In a shop-window automaton, three levers ride on slowly turning cams, and each needs a roller between lever and cam. Measured from the camshaft's axis, the cam edges run at radii between 30 and 35 mm on two cams and between 30 and 33.2 mm on the third, and the lever's pivot lies 38.5 mm up and 50 mm to the rear; the lever should swing evenly about level, with the roller 50 mm from its pivot. The cam is acetal, 6 mm wide, its near face 2 mm from the lever's face. The roller turns on a steel journal of 4.96 mm diameter that reaches 8.2 mm from the lever's face and ends in an 8 mm collar. It carries about 21 N in use, and up to 150 N if a visitor drags the figure's arm; the camshaft turns at 6 rpm, indoors, with a drop of light oil. Sixty are needed a year.

The lever is level at mid-lift if the roller's centre then stands 38.5 mm above the camshaft. The mean radius of the two larger cams is 32.5 mm, which leaves a 6 mm radius: the roller is 12 mm across. The third cam's mean radius is 31.6 mm, so with the same roller its lever swings about a line 1° below level, which misses the brief. The roller can stay: that cam must be cut 0.9 mm larger in radius all round, to run from 30.9 to 34.1 mm, and the rod on its lever set to length to suit.

Brass runs well on a steel pin with little oil, so the roller needs no separate bush. It is turned from bar and reamed to 5 mm, which gives 0.04 mm of play on the journal.

The tread is 6 mm wide, like the cam. An 8 mm neck on the lever's side holds it 2 mm off the lever, in line with the cam, and rubs on a smaller face than the full diameter would. The whole roller is 7.9 mm long on an 8.2 mm journal, so it has 0.3 mm of end float.

At 150 N the bore sees 150 / (5 × 7.9) = 3.8 MPa. In normal running it sees about 0.5 MPa, at some 30 to 35 rpm.

The model, in CadQuery:

```python
"""Roller."""

import cadquery as cq

CAM_T = 6
ROLLER_D = 12


def stepped(steps, hole=0.0, edge=0.3):
    """An outline to revolve about z: steps of (diameter, from z, to z) round a hole, chamfered at both ends."""
    line = [(d / 2, z) for d, *zs in steps for z in zs]
    (r0, z0), (r1, z1) = line[0], line[-1]
    line = [(r0 - edge, z0), (r0, z0 + edge), *line[1:-1], (r1, z1 - edge), (r1 - edge, z1)]
    return [(hole / 2, z0), *line, (hole / 2, z1)]


ROLLER_PROFILE = stepped([(8, 0.1, 2), (ROLLER_D, 2, 2 + CAM_T)], 5)

result = cq.Workplane("XZ").polyline(ROLLER_PROFILE).close().revolve(360, (0, 0, 0), (0, 1, 0))
```
